- Removable cooking plate of a six-person table grill. Meat and vegetables cook on one part; three eggs or pancakes of 70 mm cook on another, away from the fat.
- At least 450 cm² inside its edge; fat must stay on it.
- Datum: the cooking face.
- It rests loose on six upright 1 mm sheets, one every 60°, whose tips are 9.3 mm above datum and span radius 138.1 to 143.6 mm, with corners rounded by 1.5 mm inside and 1 mm outside. It must centre itself on them.
- A heater ring of radius 110 mm glows below, its top 10.75 mm under datum. Keep at least 5 mm clear.
- A wire hoop of outer radius 147.5 mm lies round the uprights, its top 2 mm under datum. Fingertips reach in above it to lift the plate.
- 30 N from a spatula; about 230 °C; washed by hand.
- Yearly need: 100,000.

Food must come off easily and the sheet must take deep forming, so the plate is 0.7 mm DC01 steel, drawn, embossed and coated with PTFE.

The edge rises 10 mm, which keeps fat in, then runs flat over the six tips and turns down 4 mm. This lip centres the plate with about 0.7 mm of play. It ends 8 mm above the hoop, enough for fingertips. They lift the plate by the lip's cut edge, which if left square could cut them with its burr, so both corners of that edge are rounded by 0.3 mm before the plate is coated. The plate is 290 mm across, with about 515 cm² inside the rim.

Three recesses, 82 mm wide at the top, lie on a radius of 79 mm at the front. Their floors are 77 mm across, and about 5 mm of land separates them. The meat's zone is sunk by the same 2.5 mm, so fat stays in it, and twelve ribs at 12.3 mm lift the food about 1.4 mm above the fat.

Sinking both zones equally leaves 7.5 mm to the heater under each. The embosses slope at 40° to 50° and have rounded edges, so one sheet thickness can follow them.

CAD program (FreeCAD, mm):

```python
"""Grill plate."""

import math
import FreeCAD as App
import Part
from FreeCAD import Vector

PLATE_R = 145
PLATE_T, RIM_H, LIP_Z, SUNK, EMBOSS_ROUND = 0.7, 10, 6, 2.5, 1.3
LIP_ROUND = 0.3  # on both corners of the lip's cut edge, where fingertips lift; made before coating
PLATE_PROFILE = [(0, 0, 0), (128.5, 0, 1.5), (131.5, 6.5, 2.5), (138.5, RIM_H, 3), (PLATE_R, RIM_H, 2), (PLATE_R, LIP_Z, 0)]
RECESS_D, RECESS_AT, RECESS_STEP, RECESS_SLOPE = 82, 79, 67, 50
ZONE_R, ZONE_CORNER, ZONE_LAND, ZONE_SLOPE = 120, 15, 5.5, 40
RIBS, SHORT_RIBS, RIB_PITCH, RIB_FIRST = 12, 4, 12.3, -26  # the short ones lie between the side recesses
RIB_PROFILE = [(-3.5, -0.2, 0), (-2.1, 0, 1), (0, 1.9, 1.4), (2.1, 0, 1), (3.5, -0.2, 0)]


def tan(degrees):
    return math.tan(math.radians(degrees))


def polar(radius, degrees):
    return Vector(radius * math.cos(math.radians(degrees)), radius * math.sin(math.radians(degrees)), 0)


def contour(profile, depth):
    """The line that runs depth under a sheet's top face."""
    ways = [Vector(b[0] - a[0], b[1] - a[1], 0).normalize() for a, b in zip(profile, profile[1:])]
    corners = list(zip(profile, ways[:1] + ways, ways + ways[-1:]))
    points = [Vector(p[0], p[1], 0) + (a + b).cross(Vector(0, 0, 1)) * (depth / (1 + a.dot(b))) for p, a, b in corners]
    start, end = points[0], points[-1]
    edges, here = [], start
    for (p, a, b), point in list(zip(corners, points))[1:-1]:
        turn = a.cross(b).z / (1 + a.dot(b))  # tangent of half the angle, positive to the left
        radius = p[2] + math.copysign(depth, turn)
        before, after = point - a * (radius * abs(turn)), point + b * (radius * abs(turn))
        middle = point + (b - a).normalize() * (radius * (math.hypot(1, turn) - 1))
        edges.append(Part.LineSegment(here, before).toShape())
        edges.append(Part.Arc(before, middle, after).toShape())
        here = after
    edges.append(Part.LineSegment(here, end).toShape())
    return edges, start, end


def closed(profile, depth, z, ledge=0):
    """The section between that line, drawn on outward by a ledge, and the height z."""
    edges, start, end = contour(profile, depth)
    far = end.x
    corners = [end]
    if ledge:
        far = profile[-1][0] + ledge
        corners.append(Vector(far, end.y, 0))
    corners += [Vector(far, z, 0), Vector(start.x, z, 0), start]
    return Part.Face(Part.Wire(edges + Part.makePolygon(corners).Edges))


def under(profile, depth):
    """All that lies under that line. A pressing is its form at depth 0, less its form one thickness down."""
    return closed(profile, depth, min(profile[-1][1], 0) - 25, ledge=15)


def level_edges(form, reach, z):
    """The edges that lie flat at the height z, within reach of the middle."""
    level = App.BoundBox(-reach, -reach, z - 0.05, reach, reach, z + 0.05)
    return [e for e in form.Edges if level.isInside(e.BoundBox)]


def round_emboss(form, lip, root, depth, rings):
    """Rounds the convex and the concave edge of an emboss, whose outline is either full rings or a chain of arcs."""
    for z, radius in [(-depth, lip - depth), (-depth - SUNK, root + depth)]:
        edges = [e for e in level_edges(form, ZONE_R + 2, z) if e.isClosed() == rings]
        form = form.makeFillet(radius, edges)
    return form


def sunk_cone(centre, radius, inset, depth, start=0, span=360):
    """A cone, or a sector of one, that goes SUNK down from -depth and is narrower by inset at its foot."""
    foot = centre + Vector(0, 0, -depth - SUNK)
    cone = Part.makeCone(radius - inset, radius, SUNK, foot, Vector(0, 0, 1), span)
    return cone.rotated(centre, Vector(0, 0, 1), start)


def zone_form(depth):
    """The ribbed zone: it follows the rim, and keeps an even land round the three recesses."""
    grow, inset = depth * tan(ZONE_SLOPE / 2), SUNK / tan(ZONE_SLOPE)
    rim, bend, around = ZONE_R + grow, ZONE_CORNER + grow, RECESS_D / 2 + ZONE_LAND - grow
    corner_at = rim - bend
    apart = math.acos((corner_at**2 + RECESS_AT**2 - (around + bend) ** 2) / (2 * corner_at * RECESS_AT))
    recess_angle = RECESS_STEP - 90
    corner_angle = recess_angle + math.degrees(apart)
    recess, corner = polar(RECESS_AT, recess_angle), polar(corner_at, corner_angle)
    left_recess, left_corner = Vector(-recess.x, recess.y, 0), Vector(-corner.x, corner.y, 0)
    bend_from = math.degrees(math.atan2(recess.y - corner.y, recess.x - corner.x))
    bend_span = corner_angle - bend_from
    middle = Vector(0, 0, 0)

    # along the rim, above the line between the two corners
    upper = sunk_cone(middle, rim, inset, depth, corner_angle, 180 - 2 * corner_angle)
    upper = upper.cut(Part.makeBox(2 * PLATE_R, PLATE_R, 10, Vector(-PLATE_R, corner.y - PLATE_R, -5)))

    # below that line, with the land round both side recesses left standing
    outline = Part.makePolygon([left_corner, corner, recess, middle, left_recess, left_corner])
    outline.translate(Vector(0, 0, -depth - SUNK))
    core = Part.Face(outline).extrude(Vector(0, 0, SUNK))
    for centre in (recess, left_recess):
        core = core.cut(sunk_cone(centre, around, -inset, depth))

    # the two corners, and the round end over the lowest recess
    rounds = [
        sunk_cone(corner, bend, inset, depth, bend_from, bend_span),
        sunk_cone(left_corner, bend, inset, depth, 180 - corner_angle, bend_span),
        sunk_cone(middle, RECESS_AT - around, inset, depth, -90 - RECESS_STEP, 2 * RECESS_STEP),
    ]
    return core.multiFuse([upper] + rounds).removeSplitter()


def plate_form(depth):
    ribs = []
    for k in range(RIBS):
        y = RIB_FIRST + k * RIB_PITCH
        reach = RECESS_AT - 10 if k < SHORT_RIBS else math.sqrt((ZONE_R + 4) ** 2 - y**2)
        section = closed(RIB_PROFILE, depth, -5)
        section.Placement = App.Placement(Vector(-reach, y, -SUNK), App.Rotation(Vector(1, 1, 1), 120))
        ribs.append(section.extrude(Vector(2 * reach, 0, 0)))

    section = under(PLATE_PROFILE, depth)
    section.Placement = App.Placement(Vector(0, 0, 0), App.Rotation(Vector(1, 0, 0), 90))
    form = section.revolve(Vector(0, 0, 0), Vector(0, 0, 1), 360)
    form = round_emboss(form.cut(zone_form(depth)), EMBOSS_ROUND, EMBOSS_ROUND, depth, rings=False)
    form = form.multiFuse(ribs)
    for k in range(3):
        centre = polar(RECESS_AT, -90 + (k - 1) * RECESS_STEP)
        radius = RECESS_D / 2 + depth * tan(RECESS_SLOPE / 2)
        form = form.cut(sunk_cone(centre, radius, SUNK / tan(RECESS_SLOPE), depth))
    return round_emboss(form, EMBOSS_ROUND, EMBOSS_ROUND, depth, rings=True)


plate = plate_form(0).cut(plate_form(PLATE_T))
result = plate.makeFillet(LIP_ROUND, level_edges(plate, PLATE_R + 2, LIP_Z))
Part.show(result)
```
